- Presses a mist disc's rubber gasket on to a small water tank in a toy's head, leads the mist to the mouth, and holds the lamp that lights it.
- Datum: the mouth's axis, and the tank's front face where this part seats; mm.
- Gasket: 19 across in a seat 2.6 deep, flush with the face when closed. Its beads, at about 7 radius, push back with 30 N.
- The tank's seat rim is 21.6 across. Two bosses for 2.3 mm tapping screws stand 12.4 each side of the axis, level with it.
- The mouth opening in the mask is 11.5 across; the mask's inner face is 9.7 in front of the datum.
- A 3 mm lamp with a flange 3.8 across, 5.2 long, must point through a 3.6 window 10.5 below the axis.
- Wet, room temperature; 100,000 a year.

The gasket seals only if it is pressed evenly, so this part is first of all a stiff flange. It is 2 mm thick and runs from screw to screw. With 30 N spread round the beads it bends with about 117 N mm. Beside the bore there are 11 mm of width, or 7.3 mm³, so the stress is 16 MPa at most, and the nozzle's tube stiffens it further. ABS takes that.

The nozzle is 11 mm across with a bore of 8.6, and ends 0.4 short of the mask's inner face, so the mask never pushes on the seal. Below it a small block reaches forward with a curved seat, 3.9 mm in diameter, in its underside. The lamp's flange is glued there, 10.5 below the axis and in line with the window.

Moulded in one shot, it is parted through the plate, with a pin in the core for the bore. Only the two screws locate it. Their 2.5 mm holes allow 0.1 of shift, which the nozzle's gap to the mask tolerates.

CAD program (build123d, mm):

```python
"""Nozzle clamp. X forward, Z up; the mouth's axis lies at Y = 0, Z = 29.5, and the tank's front face, where the clamp seats, at X = 67.6."""

import math
from functools import cache
from build123d import *

WALL = 1.2
RIB_DRAFT = 0.6
CLEAR = 2.5
MOUTH_Z = 29.5
MOUTH = 11.5
LAMP_Z = 19
TANK_X = (52.8, 65)
GASKET_D = 19
GASKET_BORE = 9
GASKET_THICK = 2.6
CLAMP_X, CLAMP_THICK, CLAMP_SCREW_Y, NOZZLE_END = TANK_X[1] + GASKET_THICK, 2, 12.4, 76.9
LAMP_X = 71.7


def tan(degrees):
    return math.tan(math.radians(degrees))


def outline(*points, r=0):
    """A sketch through corner points; a pair of points is an arc through the first to the second."""
    edges, here = [], Vector(points[0])
    for step in (*points[1:], points[0]):
        arc = isinstance(step[0], tuple)
        there = Vector(step[1] if arc else step)
        if (there - here).length > 1e-6:
            edges.append(Edge.make_three_point_arc(here, step[0], there) if arc else Edge.make_line(here, there))
        here = there
    face = Face(Wire(edges))
    face = face.fillet_2d(r, face.vertices()) if r else face
    return face if face.normal_at().Z > 0 else -face


def rect(x0, x1, y0, y1, r=0):
    return outline((x0, y0), (x1, y0), (x1, y1), (x0, y1), r=r)


def prism(sketch, z0, z1, draft=0.0, on=Plane.XY):
    """The sketch, at z0 above the plane, drawn out to z1 and narrowing by the draft."""
    way = Vector(0, 0, z1 - z0)
    if draft:
        rim = sketch.outer_wire()
        solid = Solid.make_loft([rim, rim.offset_2d(-abs(z1 - z0) * tan(draft), kind=Kind.INTERSECTION).moved(Pos(way))], ruled=True)
    else:
        solid = Solid.extrude(sketch, way)
    return solid.moved(on.location * Pos(0, 0, z0))


def post(spot, d, z0, z1, draft=0.0, on=Plane.XY):
    """A round post or hole, d across at z0, narrowing by the draft toward z1."""
    base, long = Plane((*spot, z0), x_dir=(1, 0, 0), z_dir=(0, 0, z1 - z0)), abs(z1 - z0)
    solid = Solid.make_cone(d / 2, d / 2 - long * tan(draft), long, base) if draft else Solid.make_cylinder(d / 2, long, base)
    return solid.moved(on.location)


def cut(*tools):
    add(list(tools), mode=Mode.SUBTRACT)


def along_x(spot, d, x0, x1, draft=0):
    return post(spot, d, x0, x1, draft, Plane.YZ)


def clamp_screws():
    return [(side * CLAMP_SCREW_Y, MOUTH_Z) for side in (1, -1)]


@cache
def make_nozzle_clamp():
    """A stiff flange from screw to screw, the nozzle, and a saddle that aims the mouth lamp at its window."""
    face, mouth, tip = CLAMP_X + CLAMP_THICK, (0, MOUTH_Z), CLAMP_SCREW_Y + 2.7
    wings = outline((-tip, MOUTH_Z - 3.2), (tip, MOUTH_Z - 3.2), (tip, MOUTH_Z + 2.7), (6, MOUTH_Z + 8.6), (-6, MOUTH_Z + 8.6), (-tip, MOUTH_Z + 2.7), r=2)
    with BuildPart() as clamp:
        add([along_x(mouth, GASKET_D + 2.6, CLAMP_X, CLAMP_X + WALL), along_x(mouth, GASKET_D + 0.6, CLAMP_X, face), prism(wings, CLAMP_X, face, on=Plane.YZ)])
        add([along_x(mouth, MOUTH - 0.5, face, NOZZLE_END, RIB_DRAFT), prism(rect(-3.2, 3.2, LAMP_Z + 0.8, LAMP_Z + 3.2, r=0.8), CLAMP_X + WALL, LAMP_X + 1.5, RIB_DRAFT, Plane.YZ)])
        cut(along_x(mouth, GASKET_BORE - 0.4, CLAMP_X, 80, RIB_DRAFT), *(along_x(spot, CLEAR, CLAMP_X, face) for spot in clamp_screws()))
        cut(along_x((0, LAMP_Z), 3.9, LAMP_X, 75))
    return clamp.part


result = make_nozzle_clamp()
```
